Rain must not enter a charger's electronics where the socket's flange meets its seat, either round the edge or along the seven contacts that pass through. In mm from the socket's axis, the flange has corners at (±14, -30), (±35.5, -23), (±35.5, 31) and (±26, 40), rounded to 4, and is held 1 mm off the seat by 6 mm spacers at (±29, -18/23); dowels of 4 mm at (±29, 2.5), a turning 3 mm shaft at (-18, 31.5), contact tails of 6 mm at (0, 0), (±16, 0) and (±8, -13.9), and tails of 3.7 mm at (±8, 11.2) cross the joint. The seat is open round the shaft, which an O-ring in the flange seals, and round the tails, where posts about 9 and 7 mm across stand level with it and face the contacts' shoulders, 9 and 5.5 mm across, which lie flush with the flange's back in holes 0.6 mm wider; the joint sees -30 to +40 °C and warm contacts, in 100,000 chargers a year.

A flat joint with fourteen holes calls for a sheet seal. I cut it on a steel-rule die from closed-cell silicone foam, which needs no mould. The foam lets no water through its cells, stays soft at -30 °C and bears the warmth of the contacts.

The sheet is 1.5 mm thick. The spacers stop the flange at 1 mm, so the foam is squeezed by a third however hard the screws are tightened. The outline is the flange's own, which gives the widest sealing strip.

Round the contacts the holes are smaller than what passes through them: 5 mm for the 6 mm tails and 3 mm for those of 3.7 mm. The stretched foam grips each tail, and the posts behind press it against the contacts' shoulders too. Holes for spacers, dowels and shaft have the nominal sizes of those pieces.

CAD program (FreeCAD, mm):

```python
"""Socket gasket."""

import FreeCAD as App
import Part
from FreeCAD import Vector

BOSS = 6
POWER_CONTACTS = [(-16, 0), (16, 0), (8, -13.9), (-8, -13.9)]  # N, L1, L2, L3, looking into the socket-outlet; PE is in the middle
SIGNAL_CONTACTS = [(-8, 11.2), (8, 11.2)]  # CP, PP
SLEEVE_L, STAGGER = 24, 2.5  # earth makes first and breaks last; the pilots make last and break first
POWER_SLEEVE = dict(tube=13.8, pin=6, length=SLEEVE_L, body=9, fingers=8, bore=5.8, tail=6, seal=5, barrel=5.4, crimp=3.6, crimp_l=8, slit=1)
EARTH_SLEEVE = dict(POWER_SLEEVE, length=SLEEVE_L + STAGGER)
SIGNAL_SLEEVE = dict(tube=9.3, pin=3, length=SLEEVE_L - STAGGER, body=5.5, fingers=5, bore=2.8, tail=3.7, seal=3, barrel=2, crimp=0.8, crimp_l=4, slit=1.5)
FLANGE, FLANGE_R = [(14, -30), (35.5, -23), (35.5, 31), (26, 40)], 4
SOCKET_SCREWS, DOWELS, DOWEL_D = [(x, y) for x in (-29, 29) for y in (-18, 23)], [(-29, 2.5), (29, 2.5)], 4
PAD_T = 1.5
LEVER_L = 18
MOTOR_Y = 31.5
SHAFT_D = 3
MOTOR = (-LEVER_L, MOTOR_Y)


def both_sides(half):
    return [*half, *((-x, y) for x, y in reversed(half))]


def flange(thickness):
    points = [Vector(x, y, 0) for x, y in both_sides(FLANGE)]
    plate = Part.Face(Part.makePolygon(points + points[:1])).extrude(Vector(0, 0, thickness))
    corners = [e for e in plate.Edges if abs(e.CenterOfMass.z - thickness / 2) < 1e-4]
    return plate.makeFillet(FLANGE_R, corners)


CONTACTS = (([(0, 0)], EARTH_SLEEVE), (POWER_CONTACTS, POWER_SLEEVE), (SIGNAL_CONTACTS, SIGNAL_SLEEVE))


def socket_gasket_holes():
    return [(MOTOR, SHAFT_D), *((place, BOSS) for place in SOCKET_SCREWS), *((place, DOWEL_D) for place in DOWELS),
            *((place, sleeve["seal"]) for places, sleeve in CONTACTS for place in places)]


holes = [Part.makeCylinder(d / 2, PAD_T + 2, Vector(x, y, -1)) for (x, y), d in socket_gasket_holes()]
gasket = flange(PAD_T).cut(holes)

result = gasket
Part.show(result)
```
